One small plate keeps the propeller and rotor on a lifting drone's motor. It bears on the rear face of a bearing's inner ring, 17 mm inside and 22.8 mm outside, and must not rub on the seal or outer ring around it. The shaft ends 0.5 mm inside that face, with three M3 threads, 7 mm deep, on an 11 mm circle. The screws draw the stack together with 5 kN, rising to about 7 kN when warm, and lift adds up to 550 N. The plate turns at up to 3,400 rpm inside a closed cover, whose floor is 5 mm behind the ring's face. Yearly quantity: 1,200.

Only the inner ring may be touched, so the plate is 22.5 mm across, just under the ring's 22.8 mm. The contact, from 17 to 22.5 mm, has an area of 171 mm², and 5 kN presses on it with 29 MPa.

Four millimetres of thickness leaves 1 mm to the cover's floor. The three screws are countersunk and lie 0.05 mm below the face, so nothing stands out into that gap, and over 2 mm of plate remains under each cone.

Because the shaft stops short of the ring's face, tightening the screws always loads the bearing stack. Any one screw would hold the lift: 550 / 5.03 = 109 MPa.

The material is 303 stainless, which turns well and needs no coating. The plate is turned from bar, parted off and faced on its bearing side, then drilled and countersunk in a jig.

The model, in CadQuery:

```python
"""End plate. Bears on the rear inner ring and carries the lift; any one of its screws would hold it.

z = 0 is the motor's mounting face: the ring's rear face lies at z = 7, and the countersunk face at z = 3.
"""

import cadquery as cq

BREAK = 0.3  # broken edges
PLATE_D = 22.5
PLATE_T = 4
PLATE_PCD = 11
PLATE_SCREWS = 3
REAR_BEARING_Z = 7
PLATE_SCREW = (3, 6.72, 10, 2)  # ISO 10642, steel 10.9: what they clamp grows more than the shaft as it warms
CLEARANCE = {2.5: 2.7, 3: 3.2}  # ISO 273, fine
SUNK = 0.05  # countersunk heads lie this far below the face

PLATE_Z = REAR_BEARING_Z - PLATE_T

plate = (
    cq.Workplane("XY", origin=(0, 0, PLATE_Z))
    .circle(PLATE_D / 2)
    .extrude(PLATE_T)
    .faces("<Z")
    .edges()
    .chamfer(BREAK)
    .faces("<Z")
    .workplane(origin=(0, 0, PLATE_Z))
    .polarArray(PLATE_PCD / 2, 0, 360, PLATE_SCREWS)
    .cskHole(CLEARANCE[PLATE_SCREW[0]], PLATE_SCREW[1] + 2 * SUNK, 90)
)

result = plate
```
